Needed 6,000 times a year, this tyre goes on the two road wheels of a tennis ball machine that one person tows across clay, grass and car parks. Its plastic rim is 156 mm in diameter and 39 mm wide, with a bead of 158 mm in the middle, 1.6 mm wide on top and 3.6 at its foot. The axle must stand 98 mm above the ground; the wheel arch leaves a radius of 110 mm, and 30 mm inboard of the rim's middle plane. Each wheel carries 170 N at walking pace, and up to 330 N in a knock.

A solid tyre can't go flat, and at walking pace it needs no air. I press it in natural rubber, in a shut mould of two like halves that part at the middle plane.

The free bore is 152 mm, so the rim stretches it by 2.6 %. That grip holds it without glue, and a groove in the bore takes the rim's bead. About 20 mm of rubber stand between rim and ground to soften kerbs.

The body is 193 mm across and 44 wide, with shoulders rounded to 9 mm. A row of 36 linked diamonds stands 1.5 mm higher and brings the diameter to the 196 mm that the axle height asks for. From the tips of each diamond a notch runs out over either shoulder. The notches grow wider and deeper outward, so each half of the mould pulls off sideways without slides.

The part in build123d (millimetres):

```python
"""Tyre. A row of linked diamonds runs round the middle, and from the tips of each a notch runs over either shoulder."""

import math
from build123d import *

AXLE_Z = 98
TYRE_W = 44
RIM_R = 78
RIM_W = 39
LUGS = 36
DIAMOND_H, DIAMOND_Z = 1.5, (2.5, 9)
TYRE_GRIP = 2


def revolved(points, rounds=()):
    """A round piece from its half section (r, z); rounds: (radius, numbers of the corners to round)."""
    with BuildPart() as body:
        with BuildSketch(Plane.XZ) as section:
            Polygon(*points, align=None)
            for radius, corners in rounds:
                fillet([v for v in section.vertices() if any(math.dist((v.X, v.Y), points[k]) < 1e-6 for k in corners)], radius)
        revolve(axis=Axis.Z)
    return body.part


w, bore, lugs, (waist_z, tip_z), half_pitch = TYRE_W / 2, RIM_R - TYRE_GRIP, AXLE_Z - DIAMOND_H, DIAMOND_Z, math.pi * AXLE_Z / LUGS
half = [(bore + 1, 0), (bore, 1.8), (bore, RIM_W / 2), (RIM_R + 4, w), (lugs - 0.5, w), (lugs, 2)]
with BuildPart() as tyre:
    with BuildPart(mode=Mode.PRIVATE) as diamond:
        with BuildSketch(Plane.YZ.offset(lugs - 3)):
            side = [(-half_pitch - 0.2, waist_z), (0, tip_z), (half_pitch + 0.2, waist_z)]
            Polygon(*side[::-1], *[(y, -z) for y, z in side], align=None)
        extrude(amount=6)
    with PolarLocations(0, LUGS):
        add(diamond.part)
    Cylinder(AXLE_Z, TYRE_W, mode=Mode.INTERSECT)
    add(revolved(half + [(r, -z) for r, z in half[:0:-1]], [(9, [4, 7])]))
    with BuildPart(mode=Mode.PRIVATE) as notches:
        for z, depth, width in ((tip_z + 0.2, 2, 3), (w - 8, 2.5, 4.5), (w + 1, 10, 7.5)):
            with BuildSketch(Plane.XY.offset(z)), Locations((lugs - depth, 0)):
                Rectangle(15, width, align=(Align.MIN, Align.CENTER))
        loft(ruled=True)
        mirror(about=Plane.XY)
    with PolarLocations(0, LUGS):
        add(notches.part, mode=Mode.SUBTRACT)

result = tyre.part
```
